At the lower end of a palletizing robot's wrist hangs a steel tube, 70 mm outside and 54 inside, and tools are bolted under it. Design the flange between them. The tool's upper face, 30 mm below the tube's end, has a 63 mm bore and six M8 threads on a 104 circle. The tool with its load weighs up to 100 kg, with its centre 250 mm below that face, and is started and stopped sideways at 6 m/s², first one way and then the other, eight times a minute for years. The wrist also twists it with up to 240 N m. We need 60 a year.

I weld the flange to the tube, and fatigue at that weld decides this part. A tube set flat on a flange would have its seam in the corner, where the stress peaks and the root stays open. So I turn the flange with a neck, 15 mm high and 70 outside like the tube, and the seam moves up to plain tube.

The neck's edge has a 6 mm bevel for a full butt weld. A spigot of 53.6 diameter enters the tube by 5 mm, centres it and backs the root. At the seam the load bends with 600 N × 0.28 m = 168 N m, which on 21,700 mm³ is only 8 MPa. Fatigue counts the whole swing, though, and the load pushes both ways, so that makes 16 MPa. The twist adds 240 N m / 43,500 mm³ = 5.5 MPa of shear each way, and if both peak together the main stress swings by 21 MPa. A full butt weld on a backing, of fatigue class 71, bears swings of 29 MPa without end, so the seam holds.

The flange is 130 × 15 with six 9 mm holes, and a pilot of 62.96, 5 long, centres the tool. The material is S355, chromed after welding. The lower face is skimmed once the tube is on, so that heat cannot leave it tilted.

The model, in build123d:

```python
"""Tube foot."""

import math
from build123d import *

UNDER = (Align.CENTER, Align.CENTER, Align.MAX)
CLEAR = {3: 3.4, 4: 4.5, 5: 5.5, 6: 6.6, 8: 9, 10: 11, 12: 13.5, 16: 17.5}


def ring_of(circle, count, start=0):
    return [(circle / 2 * math.cos(a), circle / 2 * math.sin(a)) for a in (math.radians(start + 360 * k / count) for k in range(count))]


FIT = 0.04
LEAD = 1  # lead-in chamfers
TUBE_D = 70
TUBE_WALL = 8
TUBE_FOOT_D = 130
TUBE_FOOT_T = 15
NECK_H, NECK_BORE, NECK_BEVEL, NECK_SPIGOT = 15, 46, 6, 5
TUBE_FOOT_SCREWS, TUBE_FOOT_PILOT = ring_of(104, 6), 63


def outline(corners):
    """A face through corners (x, y) or (x, y, radius)."""
    spots, ends = [Vector(c[0], c[1]) for c in corners], []
    for k, (p, corner) in enumerate(zip(spots, corners)):
        if len(corner) == 2:
            ends.append((p, None, p))
            continue
        a, b = (spots[k - 1] - p).normalized(), (spots[(k + 1) % len(spots)] - p).normalized()
        half, r = math.acos(a.dot(b)) / 2, corner[2]
        ends.append((p + a * (r / math.tan(half)), p + (a + b).normalized() * (r / math.sin(half) - r), p + b * (r / math.tan(half))))
    edges = []
    for (start, middle, end), following in zip(ends, ends[1:] + ends[:1]):
        edges += [Edge.make_three_point_arc(start, middle, end)] if middle else []
        edges += [Edge.make_line(end, following[0])]
    face = Face(Wire(edges))
    return face if face.normal_at().Z > 0 else -face


def at(spots, z):
    return [Pos(x, y, z) for x, y in spots]


def drilled(places, d, depth):
    with Locations(*places):
        Cylinder(d / 2, depth, align=UNDER, mode=Mode.SUBTRACT)


def revolved(profile):
    """Adds the solid of a half section (r, z)."""
    revolve(Plane.XZ * outline(profile), Axis.Z)


def tube_flange(d, thickness, pilot):
    """A flange's half section: its pilot points down, and the tube's neck up."""
    bore, neck, spigot, seam = NECK_BORE / 2, TUBE_D / 2, TUBE_D / 2 - TUBE_WALL - 0.2, thickness + NECK_H
    return [(bore, -5), (pilot / 2 - LEAD, -5), ((pilot - FIT) / 2, LEAD - 5), ((pilot - FIT) / 2, 0), (d / 2 - LEAD, 0), (d / 2, LEAD), (d / 2, thickness - LEAD), (d / 2 - LEAD, thickness),
            (neck, thickness), (neck, seam - NECK_BEVEL), (neck - NECK_BEVEL, seam), (spigot, seam), (spigot, seam + NECK_SPIGOT - LEAD), (spigot - LEAD, seam + NECK_SPIGOT), (bore, seam + NECK_SPIGOT)]


TUBE_FOOT_PROFILE = tube_flange(TUBE_FOOT_D, TUBE_FOOT_T, TUBE_FOOT_PILOT)

with BuildPart() as foot:
    revolved(TUBE_FOOT_PROFILE)
    drilled(at(TUBE_FOOT_SCREWS, TUBE_FOOT_T), CLEAR[8], TUBE_FOOT_T)

result = foot.part
```
